This plate stiffens the back of a rubber end seal, 31.4 mm wide and 0.5 to 11.9 mm below the mounting face, on a small linear guide carriage, so that the seal stays flat while its lip drags on the rail with up to 1.5 N. Positions are from the centre plane and the mounting face: two M2.5 screws with 4.5 mm heads clamp it at ±9 mm, 3.5 mm down, with about 200 N each; an M3 grease nipple with a 3.8 mm collar bears on it at 0, 3 mm down; it covers the legs of two 0.6 mm wires, 9 mm down, out to ±14.3 mm; and it must never touch the rail, 15 mm wide with its top 6 mm down. Grease and damp air reach it, and 400,000 a year are needed.

Damp air and a flat outline point to stainless strip: 304, 0.3 mm thick, pierced and blanked, then tumbled to take off the burr.

The opening round the rail is 17.8 mm wide and starts 5 mm down, so steel stays 1.4 mm from the rail's sides, 1.0 mm from its top and 0.8 mm from its corners. The outline sits 0.8 mm inside the seal's, which leaves rubber to close round the edge. The grease port is the tight place. Its 3.2 mm hole would come within 0.1 mm of the upper edge, so a lug 5 mm wide and 0.4 mm high widens the web there to 0.5 mm. Below the hole 0.4 mm remains. Both webs are wider than the strip is thick, so they can be punched. The legs reach 14.9 mm out and cover the wires' ends.

The part in build123d (millimetres):

```python
"""Seal plate. z runs down from the mounting face, y is 0 on the centre plane, and x = 0 is the face that lies on the carriage's end cap."""

from build123d import *

BLOCK_H = 12
CHANNEL_W, ROOF_Z, ROOF_R = 16.2, 5.6, 1.5  # the end cap's channel round the rail, not used for this plate
CAP_W = 31.4
CAP_Z0 = 0.5
CAP_Z1 = 11.9
CAP_TOP_CHAMFER, CAP_LEG_CHAMFER = 1.4, 0.7
PLATE_T, PLATE_INSET = 0.3, 0.8  # steel plate in the seal's back, on which screws and nipple bear
LUG_W, LUG_H = 5, 0.4  # it widens round the grease port
PLATE_GAP_W, PLATE_GAP_Z, PLATE_GAP_R = 17.8, 5, 3  # its opening round the rail
SCREW_Y = 9
SCREW_Z = 3.5
SCREW_HOLE = 2.7
PORT_Z = 3
PORT_HOLE = 3.2
UP = (Align.CENTER, Align.MIN)


def pair(y, z):
    return [(-y, z), (y, z)]


def end_outline(channel=True):
    """Outline of the seal and of the end cap behind it; only the cap has the channel."""
    with BuildSketch() as outline:
        with Locations((0, CAP_Z0)):
            Rectangle(CAP_W, CAP_Z1 - CAP_Z0, align=UP)
        chamfer(outline.vertices().group_by(Axis.Y)[0], CAP_TOP_CHAMFER)
        chamfer(outline.vertices().group_by(Axis.Y)[-1], CAP_LEG_CHAMFER)
        if channel:
            with Locations((0, ROOF_Z)):
                RectangleRounded(CHANNEL_W, BLOCK_H, ROOF_R, align=UP, mode=Mode.SUBTRACT)
    return outline.sketch


with BuildPart() as plate:
    with BuildSketch(Plane.YZ):
        add(end_outline(channel=False))
        offset(amount=-PLATE_INSET, kind=Kind.INTERSECTION)
        with Locations((0, CAP_Z0 + PLATE_INSET)):
            Trapezoid(LUG_W, LUG_H, 45, rotation=180, align=UP)
        with Locations((0, PLATE_GAP_Z)):
            RectangleRounded(PLATE_GAP_W, BLOCK_H, PLATE_GAP_R, align=UP, mode=Mode.SUBTRACT)
        with Locations(pair(SCREW_Y, SCREW_Z)):
            Circle(SCREW_HOLE / 2, mode=Mode.SUBTRACT)
        with Locations((0, PORT_Z)):
            Circle(PORT_HOLE / 2, mode=Mode.SUBTRACT)
    extrude(amount=PLATE_T)

result = plate.part
```
